An air cylinder raises a wafer by drawing this part 32 mm along a rail, against a lever's steel roller.

Origin: middle of the rail runner's face; x the way air pulls, y toward the cylinder, z toward the base plate.

- Runner: face 30.8 x 17 mm, M2 threads 2.5 mm deep at (±6.5, ±6).
- Roller: 6 mm across, from y = -22.8 to -18.8, axis starting at x = 25, z = -1. The stroke must push it 4.7 mm toward +z, evenly. Its lever ends at y = -23.5.
- Cylinder's post: 9.5 mm square, M4 thread, on z = 0 at (-20.2, 21.8). It pulls with 25 N.
- Stop screws: on the line y = 33, z = -3, with tips at x = 0 and 38.
- Plate at z = 1, pocketed to z = 8 where y is under 3.5; guard at z = -7.
- At the start, a key must reach an 8 mm screw hole at (24.3, 7.9).

Jammed, the roller presses with 166 N. Clean room; 300 a year.

One 6 mm thick plate joins the runner, post, stops and ramp, and stays 1 mm off the guard. It is milled from 6061 and hard anodised, because a steel roller runs on the ramp.

The ramp rises at 8.4°: 32 x tan 8.4° = 4.7 mm. It is 44 mm long, so the roller keeps some ramp beyond it at both ends of the stroke, and 5.9 mm wide for the 4 mm roller. Its high end stands 2 mm proud of the runner's face, in the plate's pocket. Its edge stays 0.6 mm off the lever.

Four M2 x 6 screws hold the runner. Their heads are sunk 2 mm, which leaves 4 mm of plate under them and 2 mm of screw in the runner's thread. The post's M4 screw is countersunk, also to clear the guard.

A 6 mm tab reaches out between the stop screws: 38 - 6 = 32 mm of travel. One corner is left off over the screw hole. Inside corners have a 2.2 mm radius for the cutter.

The model, in CadQuery:

```python
"""Ramp slider. Its origin is the middle of the face that lies on the rail's runner."""

import math
import cadquery as cq

CLEARANCE = {1.6: 1.8, 2: 2.4, 2.5: 2.9, 3: 3.4, 4: 4.5, 8: 8.4}
COUNTERBORE = {1.6: 3.3, 2: 4.3, 2.5: 5, 3: 6, 4: 8, 8: 14}
SUNK_HEAD = 2.24  # ISO 10642, times the thread
CYLINDER_Y = 82.8
FINGER_X = 35.8
LIFT_Z = -22.5
PIVOT_X = 45
FORK_Y = (31.5, 37.5)
ROLLER_D = 6
ROLLER_AT = (36, 1.5)
ROLLER_Y = FORK_Y[1]
RAMP_ANGLE, RAMP_Y = 8.4, (ROLLER_Y + 0.6, 44)
SLIDER_X, SLIDER_Z, SLIDER_SIDE = (40, 84), (-26, -20), 72
SLIDER_NOTCH = (75, 63.5)  # the corner beyond is left off, over the 8 mm screw hole that a key must reach
SLIDER_PAD, SLIDER_TAB = ((28.5, 56), (SLIDER_SIDE, 89)), ((56, 62), (SLIDER_SIDE, 98))
RAIL_Y = 61
RUNNER_X = 56
SLIDER_SEAT = 2
RUNNER_HOLES = [(x, y) for x in (-6.5, 6.5) for y in (-6, 6)]


def ramp_z(x):
    """Height of the ramp at x, with the roller resting on it."""
    slope = math.radians(RAMP_ANGLE)
    return LIFT_Z + ROLLER_AT[1] - ROLLER_D / 2 / math.cos(slope) + (PIVOT_X + ROLLER_AT[0] - x) * math.tan(slope)


(x0, x1), (low, top) = SLIDER_X, SLIDER_Z
(pad_x0, pad_x1), (_, pad_y1) = SLIDER_PAD
(tab_x0, tab_x1), (_, tab_y1) = SLIDER_TAB
outline = [
    (x0, RAMP_Y[1]),
    (x1, RAMP_Y[1]),
    (x1, SLIDER_NOTCH[1]),
    SLIDER_NOTCH,
    (SLIDER_NOTCH[0], SLIDER_SIDE),
    (tab_x1, SLIDER_SIDE),
    (tab_x1, tab_y1),
    (tab_x0, tab_y1),
    (pad_x1, pad_y1),
    (pad_x0, pad_y1),
    (pad_x0, SLIDER_SIDE),
    (x0, SLIDER_SIDE),
]
inner_corners = [SLIDER_NOTCH, (tab_x1, SLIDER_SIDE), (pad_x1, pad_y1), (x0, SLIDER_SIDE)]

plate = (
    cq.Workplane("XY", origin=(0, 0, low))
    .polyline(outline)
    .close()
    .extrude(top - low)
    .edges("|Z")
    .filter(lambda e: any(math.hypot(e.Center().x - x, e.Center().y - y) < 0.01 for x, y in inner_corners))
    .fillet(2.2)
)
ramp = (
    cq.Workplane("XZ", origin=(0, RAMP_Y[1], 0))
    .polyline([(x0, low), (x1, low), (x1, ramp_z(x1)), (x0, ramp_z(x0))])
    .close()
    .extrude(RAMP_Y[1] - RAMP_Y[0])
)
slider = (
    plate.union(ramp)
    .faces("<Z")
    .workplane(origin=(FINGER_X, CYLINDER_Y, low))
    .cskHole(CLEARANCE[4], SUNK_HEAD * 4, 90)
    .faces("<Z")
    .workplane(origin=(RUNNER_X, RAIL_Y, low))
    .pushPoints(RUNNER_HOLES)
    .cboreHole(CLEARANCE[2], COUNTERBORE[2], SLIDER_SEAT)
)

result = slider.translate((-RUNNER_X, -RAIL_Y, -top))
```
